In a holder for four AA cells, each link between neighbouring cells must press on one cell's minus end and carry current to the next cell's plus contact. Datum: inside face of the end wall, on the sprung cell's axis.

- The next contact is 15.5 mm to the side. Both are held by rivets with 2 mm shanks and 3.8 mm heads, 0.6 mm thick; the rivet on the cell's axis must go in down the middle of the part.
- With the longest cell fitted, 3.2 mm is left between wall and cell.
- Contact force: about 10 N.
- Current: 2 A at worst.
- Two ribs on the floor cradle a round up to 8 mm across.
- Cells are changed by hand, many times.
- Three links per holder, 150,000 a year.

One piece of 0.6 mm spring wire does both jobs, so there is no joint between spring and link. It starts as a hook round the next cell's rivet, runs 15.5 mm along the wall, passes under its own rivet's head and rises into a coil.

The coil narrows from 3.6 to 2.55 mm mean radius, so its turns partly nest and fit the 3.2 mm left by a cell. The last half turn is flat, for the cell to bear on. Even there the inside is 4.5 mm wide, and the 3.8 mm rivet head passes.

With 3.5 working turns of 6.3 mm mean diameter, the rate is 79,000 x 0.6⁴ / (8 x 6.3³ x 3.5) = 1.5 N/mm. The coil is squeezed from 10 to about 3 mm, which gives the 10 N. Nickel plating keeps the contact clean.

The part in FreeCAD (millimetres):

```python
"""Link spring. Z runs along the sprung cell's axis toward the cell, and the next contact lies toward -X.

Z = 0 is the middle of the wire that lies along the wall: 0.2 mm off the wall's inside face, as the rivets bed the wire 0.1 mm in.
"""

import math
import FreeCAD as App
import Part
from FreeCAD import Vector

BAY_PITCH = 15.5
WIRE_D, EYE_R, COIL_R, COIL_TAPER, COIL_PITCH, COIL_HALVES = 0.6, 1.35, 3.6, 0.15, 2.7, 7
HOOK_WRAP = 180


def polar(radius, degrees):
    return radius * math.cos(math.radians(degrees)), radius * math.sin(math.radians(degrees))


COILS = [((EYE_R + COIL_R) / 2, 0)] + [(COIL_R - k * COIL_TAPER, COIL_PITCH) for k in range(COIL_HALVES)] + [(COIL_R - COIL_HALVES * COIL_TAPER, 0)]
tail = BAY_PITCH

points = [Vector(-tail, 0, 0) + Vector(*polar(EYE_R, 270 - HOOK_WRAP * (1 - k / 8)), 0) for k in range(9)]
steps = math.ceil(tail / 0.8)
points += [points[-1] + Vector(tail * (k + 1) / steps, 0, 0) for k in range(steps)]
for n, (radius, pitch) in enumerate(COILS):
    start = 270 + 180 * n
    centre = points[-1] - Vector(*polar(radius, start), 0)
    points += [centre + Vector(*polar(radius, start + 22.5 * k), pitch * k / 16) for k in range(1, 9)]

curve = Part.BSplineCurve()
curve.interpolate(points)
centre_line = curve.toShape()

# The path is split into equal lengths
cuts = [centre_line.getParameterByLength(centre_line.Length * k / len(COILS)) for k in range(1, len(COILS))]
cuts = [curve.FirstParameter] + cuts + [curve.LastParameter]
path = Part.Wire([curve.toShape(a, b) for a, b in zip(cuts, cuts[1:])])

section = Part.Circle(points[0], centre_line.tangentAt(curve.FirstParameter), WIRE_D / 2)
spring = path.makePipeShell([Part.Wire([section.toShape()])], True, False)

result = spring
Part.show(result)
```
